At the front end of a servo motor's stator, the coils must turn round the steel core without touching it, at about 110 °C and through a 1500 V AC test. Measured from the core's front face and its axis, the core has a 23.4 mm bore, twelve teeth 3 mm wide with 4.7 mm shoes that end at 12.5 mm, slot backs at 16 mm, and three 1.2 mm holes at radius 16.7 mm, 120° apart on tooth centres; slot film 0.15 mm thick stands 1.5 mm proud of the face. The housing in front is 35 mm in bore, resin will be cast to 4.3 mm from the face, the end turns build up by 1.5 mm at the shoes and 2.05 mm at the slot backs, and 100,000 pieces are needed a year.

The risky place is the edge where steel, slot film and wire meet. The floor is therefore 1.5 mm thick and repeats the core's slots, so the film passes through it to its full height and no joint lies open to the steel.

Above the floor, an outer rim rises to 3.4 mm and keeps the wire away from the housing. The end turns beside it reach 3.55 mm: the top 0.15 mm, less than one 0.19 mm wire, stands above the rim, still more than 1 mm from the housing. At the bore, twelve small shoes rise 1.5 mm from the floor, the height of the end turns there, and stop them slipping inward. The outside is 34.8 mm, to pass into the 35 mm bore. The inside is 23.7 mm, set back from the core so that it can't reach the rotor.

Three tapered 1 mm pegs hold its angle while the coils are wound. It is moulded in flame-retardant PBT with 30% glass. The gate is on a peg's tip, where the leftover stands free inside the core's hole.

The model, in CadQuery:

```python
"""Front insulator."""

from math import atan2, cos, degrees, hypot, radians, sin, tan
import cadquery as cq

TEETH = 12
STATOR_BORE = 23.4
TOOTH_W, SHOE_W, SHOE_BACK, SLOT_BACK = 3, 4.7, 12.5, 16  # the last two from the axis, along a tooth
LINER_T, LINER_R = 0.15, 0.15
LINER_LAP = 1.5
PEGS = 3
PEG_RADIUS = 16.7
PEG_D = 1
PEG_L = 1.2
INSULATOR_T, INSULATOR_H, FRONT_INSULATOR_D = LINER_LAP, 3.4, 34.8
COIL_HEADS = (1.5, 2.05)
PLASTIC_DRAFT = 1


def polar(radius, angle):
    return radius * cos(radians(angle)), radius * sin(radians(angle))


def turned(place, angle):
    return polar(hypot(*place), degrees(atan2(place[1], place[0])) + angle)


def taper(length, angle):
    return length * tan(radians(angle))


def both_flanks(flank):
    """One side of a stator slot, as (along the tooth, across it), with the slot's apex and its other side; the slot lies on the x axis."""
    half = 180 / TEETH
    flank = [turned(corner, -half) for corner in (*flank, (SHOE_BACK, TOOTH_W / 2), (SLOT_BACK, TOOTH_W / 2))]
    return [*flank, (SLOT_BACK / cos(radians(half)), 0), *((x, -y) for x, y in reversed(flank))]


def make_slot(height):
    """Its mouth runs out into the bore; all other corners are rounded."""
    corners = both_flanks([(STATOR_BORE / 2 - 1, SHOE_W / 2), (SHOE_BACK, SHOE_W / 2)])
    return (
        cq.Workplane("XY")
        .polyline(corners)
        .close()
        .extrude(height)
        .edges("|Z")
        .edges("not <X")
        .fillet(LINER_R + LINER_T)
    )


def make_insulator(outside):
    """Origin: the middle of the face on the stack. Its floor has the stack's slots, so the liners lap it; rim and shoes stand over their edges."""
    bore = STATOR_BORE + 2 * LINER_T
    half = 180 / TEETH
    slot = make_slot(INSULATOR_T).val()
    slots = (
        cq.Workplane("XY")
        .polarArray(0, half, 360, TEETH)
        .eachpoint(lambda loc: slot.moved(loc))
    )
    floor = cq.Workplane("XY").circle(outside / 2).extrude(INSULATOR_T).cut(slots)
    rim_corners = [polar((SLOT_BACK - LINER_T) / cos(radians(half)), (2 * i + 1) * half) for i in range(TEETH)]
    rim = (
        cq.Workplane("XY")
        .workplane(offset=INSULATOR_T)
        .circle(outside / 2)
        .polyline(rim_corners)
        .close()
        .extrude(INSULATOR_H - INSULATOR_T)
    )
    shoes = (
        cq.Workplane("XY")
        .workplane(offset=INSULATOR_T)
        .polarArray(SHOE_BACK + LINER_T - SHOE_W / 4, 0, 360, TEETH)
        .rect(SHOE_W / 2, SHOE_W)
        .extrude(COIL_HEADS[0])
    )
    peg = cq.Solid.makeCone(
        PEG_D / 2 - taper(PEG_L, 2 * PLASTIC_DRAFT), PEG_D / 2, PEG_L, pnt=cq.Vector(0, 0, -PEG_L)
    )
    pegs = (
        cq.Workplane("XY")
        .polarArray(PEG_RADIUS, 0, 360, PEGS)
        .eachpoint(lambda loc: peg.moved(loc))
    )
    return (
        floor.union(rim)
        .union(shoes)
        .cut(cq.Workplane("XY").circle(bore / 2).extrude(INSULATOR_H))
        .union(pegs)
    )


result = make_insulator(FRONT_INSULATOR_D)
```
